This is the point where a crane hook picks up a 128 kg vacuum lifter with its 250 kg panel.

- It joins an upright steel plate 15 thick. The plate's top edge is straight for 80 to each side of the middle, and a window begins 102 below that edge.
- Hook: 22 thick, with a bowl 30 wide. It must enter by hand and swing every way.
- The lifter's centre of gravity lies about 10 behind the plate's mid-plane, so the hook should pull on that side.
- The eye may stand up to 90 above the edge; more would cost lifting height.
- Worst pull: 4.9 kN, when the hoist's clutch slips.
- Workshop air; 120 a year.

A hook wants a round section to swing on. A hole in the plate would give it two sharp edges, so I bend a U from 18 mm round bar, which lies easily in the 30 mm bowl.

The legs stand 78 apart, centre to centre. That leaves an opening of 60 for a hook 22 thick. The crown rises 75 above the plate's edge.

Both legs run 85 down the plate's rear face, which gives long welds and ends above the window. Lying on the face also puts the pull 16.5 behind the plate's middle, close to the centre of gravity.

Taken as a straight bar on two supports, which is the harsh case, the crown sees 4,900 x 78 / 4 = 96 Nm, or 167 MPa. S355 covers that. Bending needs only a simple former, and the eye is powder-coated with the frame.

The part in OpenSCAD (millimetres):

```openscad
// Lifting eye. The plate's top edge is at z = 460 and its rear face at x = 9; x = 0 is the bar's axis.

$fn = 96;

eye_d = 18;
eye_r = 39;
eye_top = 535;
eye_foot = 375;
eps = 0.01;

spring = eye_top - eye_d / 2 - eye_r;

module leg() {
    cylinder(d = eye_d, h = spring - eye_foot + eps);
}

module bow() {
    rotate([90, 0, 90])
        rotate_extrude(angle = 180)
            translate([eye_r, 0])
                circle(d = eye_d);
}

union() {
    for (y = [-eye_r, eye_r])
        translate([0, y, eye_foot])
            leg();
    translate([0, 0, spring])
        bow();
}
```
